A laser scanner looks out of a robot through a slot in its round cover, and this part keeps dust, water and fingers that enter the slot away from the electronics below and behind. Positions are from the robot's axis, forward being the way it looks.

The scanner's centre is 182 mm forward. Its head is 45.4 mm across where it passes through this part, and its beam, 270 mm above the ground, sweeps 125 degrees to each side of forward. The part rests on four M3 pillars, 68 mm to each side at 131 forward and 200 to each side at 46 forward, with tops 261 mm above the ground. The slot's lower edge lies at 261 to 263 mm. A flat ceiling lies 16.9 mm above the pillar tops, on four more M3 pillars, 15 mm long and 5.5 across flats, that stand on this part and screw through it into the lower ones. The cover's inside is about 230 mm from the axis ahead and 232 to the sides. Nothing else loads the part; 2,000 a year.

Since it carries next to nothing, the part can be light: 1.9 mm aluminium 5052-H32 weighs about 0.24 kg here, where steel would weigh 0.70. It is cut by laser and its walls are bent up from the same sheet.

On the pillars its top lies at 262.9 mm, 7 mm under the beam, so it doesn't cut into the view. The round rim ends just short of the cover. A 47 mm hole leaves 0.8 mm round the scanner's head.

Three walls stand along the back, but alone they don't close it. Bent up from one sheet, they can't meet at the two corners between them, since laid flat they would overlap; each corner keeps a gap 11 mm wide and 15 high that would let dust and water through to the electronics. So would a gap of about 5 mm at each outer end, where the wall stops 227 mm from the axis and the cover's inside is at 232. Soft self-adhesive closed-cell foam, 8 mm thick and 16 high, shuts all four, and the ceiling squeezes it by 1 mm. Across each corner goes a piece 40 mm long, stuck to the floor and to the fronts of both walls. At each outer end a piece 28 mm long is stuck to the floor and to the wall's front and reaches 8 mm past the wall's end. There it is cut at 33 degrees to lie along the cover, which leans inward as it rises and squeezes it by 2 to 3 mm at the floor and 4 to 5 at the ceiling. The middle wall stands 140 mm forward, and the side ones sweep back from it at 33 degrees. The beam's last ray runs back at 35 degrees from a point further forward, so it passes in front of the walls all the way to the cover. They end 0.3 mm below the ceiling, so the pillars alone set the height. The upper pillars 200 mm to the sides do stand in the view and hide about its last 1.5 degrees on each side, so whoever programs the scanner is asked to have it ignore what it reads beyond 123 degrees, the last 2 on each side. The foam hides nothing short of that.

The part in CadQuery (millimetres):

```python
"""Scanner floor. z = 0 is its underside, on the pillar tops 261 mm above the ground; +y is forward."""

import math
import cadquery as cq


def mirrored(points):
    """Each point, and its twin at -x."""
    return [(side * p[0], *p[1:]) for side in SIDES for p in points]


SIDES = (1, -1)
RING_R = 247
THIN = 1.9
CLEAR = {3: 3.4, 4: 4.5, 5: 5.5, 6: 6.6}
SCANNER_Y = 182
HOOD_GAP = 15
HOOD_POSTS = mirrored([(68, 131), (200, 46)])
HOOD_CORNER = (40, 140)
HOOD_SWEEP = 33
HOOD_WALL_L = 222
HOOD_RIM_Y = -4
HOOD_R = 232


def tan(degrees):
    return math.tan(math.radians(degrees))


def folded(height, foot, t, start, end):
    """Sheet bent along its middle line, from start to end of the x axis."""
    return (
        cq.Workplane("YZ", origin=(start, 0, 0))
        .moveTo(-t / 2, height)
        .lineTo(-t / 2, 2 * t)
        .tangentArcPoint((1.5 * t, 0), relative=False)
        .lineTo(foot, 0)
        .lineTo(foot, t)
        .lineTo(1.5 * t, t)
        .tangentArcPoint((t / 2, 2 * t), relative=False)
        .lineTo(t / 2, height)
        .close()
        .extrude(end - start)
    )


def hood_plan(rim_r, setback, hole_d):
    """Between the shell and the walls that run from behind the scanner to the ends of the slot."""
    corner_x = HOOD_CORNER[0] + tan(HOOD_SWEEP / 2) * setback
    corner_y = HOOD_CORNER[1] + setback
    half = [(corner_x, corner_y), (RING_R, corner_y - (RING_R - corner_x) * tan(HOOD_SWEEP)), (RING_R, RING_R)]
    outline = cq.Workplane("XY").polyline(half + [(-x, y) for x, y in half[::-1]]).close().extrude(THIN)
    return (
        cq.Workplane("XY")
        .moveTo(0, HOOD_RIM_Y)
        .circle(rim_r)
        .moveTo(0, SCANNER_Y)
        .circle(hole_d / 2)
        .pushPoints(HOOD_POSTS)
        .circle(CLEAR[3] / 2)
        .extrude(THIN)
        .intersect(outline)
    )


# Laid flat, walls that met at the corners would overlap; foam shuts the gaps there and at the outer ends
wall = (THIN + HOOD_GAP - 0.3, 4, THIN)
x, y = HOOD_CORNER
floor = hood_plan(HOOD_R, 3.5, 47)
floor = floor.union(folded(*wall, 6 - x, x - 6).translate((0, y, 0)))
for side in SIDES:
    floor = floor.union(
        folded(*wall, *sorted((side * 6, side * HOOD_WALL_L)))
        .rotate((0, 0, 0), (0, 0, 1), -side * HOOD_SWEEP)
        .translate((side * x, y, 0))
    )

result = floor
```
